A plug-in surge cartridge carries two flat blades. Design the socket that grips one blade and connects it to a flat metal bar. Measure from the bar's front face and from the socket's centre on it.

- The blade is 1.2 mm thick and up to 0.3 mm off centre. It moves straight toward the bar and stops with its edge 5 mm in front of it.
- The bar offers a land at least 7 mm wide, running to 11 mm from the centre, away from the cartridge. It has a 1.6 mm hole at the centre for a locating pin.
- Room round the blade: 10.4 mm across its faces, 3.2 mm each way along the land, 12.5 mm forward. Farther along the land only 0.9 mm is free in front of the bar.
- In half the sockets a screw tip, 3.8 mm across, presses on the land 7.7 mm from the centre with 3500 N, through whatever lies there. In these sockets the land has two hollows, 0.5 mm deep, 6 mm across the land and 2.9 mm along it, with their middles 5 and 10.4 mm from the centre.
- Surge: 40 kA, 8/20 µs, about 22,400 A²s.
- Withdrawal force 7.5 to 35 N per socket, without a catch.
- Air up to 70 °C. Yearly need: 600,000.

One piece has to be both spring and conductor, so it is stamped and formed from 0.8 mm phosphor bronze, then tinned. The inside bend radius is 1.6 mm, twice the thickness, and the bends cross the grain.

Two jaws, 6 mm wide, lean in from a 5 mm foot to a throat 0.2 mm open. The blade spreads each by (1.2 - 0.2) / 2 = 0.5 mm. At an estimated 25 to 38 N a jaw and friction of 0.25 to 0.33, one socket holds 12.5 to 25 N; a test must confirm it. The throat grips about 4.5 mm in from the blade's edge. Above it the jaws flare to 2.2 mm, which catches a blade 0.3 mm off centre.

The foot runs on as a tab, 8 mm long and clear of the jaws, where welding electrodes can reach. Its 5 × 0.8 = 4 mm² is the smallest section and warms by about 50 K in the surge. The screw's tip presses on it with 3500 / 11.3 = 310 MPa. Behind the tab only the 2.5 mm flat between the bar's hollows backs the tip, over 8.8 mm², so up to 3500 / 8.8 = 400 MPa passes there. In these sockets the weld must lie on that flat too, not over a hollow. A 1.6 mm hole takes the welding jig's pin.

The model, in CadQuery:

```python
"""Socket clip. Drawn free: the blade spreads each jaw by 0.5. It is welded by the tab, which stands clear of the jaws."""

from math import atan2, cos, pi, radians, sin, tan
import cadquery as cq

CLIP_T, CLIP_R, CLIP_W = 0.8, 1.6, 6
CLIP_FOOT, CLIP_TAB, CLIP_LEAN = 5, 8, 34
CLIP_GAP, CLIP_MOUTH, CLIP_FLARE = 0.2, 2.6, 30
JIG_HOLE = 1.6


def bent(points, t, r, width):
    """A strip of thickness t along its middle line, with inside radius r."""
    headings = [atan2(v1 - v0, u1 - u0) for (u0, v0), (u1, v1) in zip(points, points[1:])]
    left, right, inside, outside = [], [], [], []
    for (u, v), a, b in zip(points, headings[:1] + headings, headings + headings[-1:]):
        reach, side = t / 2 / cos((b - a) / 2), (a + b + pi) / 2
        du, dv = reach * cos(side), reach * sin(side)
        left.append((u + du, v + dv))
        right.append((u - du, v - dv))
        if a != b:
            inside.append(left[-1] if b > a else right[-1])
            outside.append(right[-1] if b > a else left[-1])

    strip = cq.Workplane("XY").polyline(right + left[::-1]).close().extrude(width / 2, both=True)
    # The inside bends come first, so that the strip never parts at a corner
    for corners, radius in ((inside, r), (outside, r + t)):
        for u, v in corners:
            strip = strip.edges(cq.selectors.NearestToPointSelector((u, v, 0))).fillet(radius)
    return strip


def rear(y):
    """The plane of a sketch in x and z; it extrudes toward the bar."""
    return cq.Workplane("XZ").workplane(offset=-y)


CLIP_BEND, CLIP_TURN = CLIP_R + CLIP_T / 2, radians(CLIP_LEAN + CLIP_FLARE) / 2
CLIP_HALF = CLIP_FOOT / 2 + CLIP_BEND * tan(radians(90 + CLIP_LEAN) / 2)
CLIP_NECK = (CLIP_GAP + CLIP_T) / 2 + CLIP_BEND * (1 - cos(radians(CLIP_LEAN) - CLIP_TURN) / cos(CLIP_TURN))
CLIP_THROAT = (CLIP_NECK, CLIP_T / 2 + (CLIP_HALF - CLIP_NECK) / tan(radians(CLIP_LEAN)))
CLIP_TIP = (CLIP_THROAT[0] + CLIP_MOUTH * sin(radians(CLIP_FLARE)), CLIP_THROAT[1] + CLIP_MOUTH * cos(radians(CLIP_FLARE)))
CLIP_PATH = [(0, CLIP_T / 2), (CLIP_HALF, CLIP_T / 2), CLIP_THROAT, CLIP_TIP]

clip = bent(CLIP_PATH, CLIP_T, CLIP_R, CLIP_W).mirror("YZ", union=True)
tab_height = CLIP_W / 2 + CLIP_TAB
clip = clip.union(rear(CLIP_T).center(0, tab_height / 2).rect(CLIP_FOOT, tab_height).extrude(CLIP_T))
clip = clip.cut(rear(CLIP_T).circle(JIG_HOLE / 2).extrude(CLIP_T))

result = clip
```
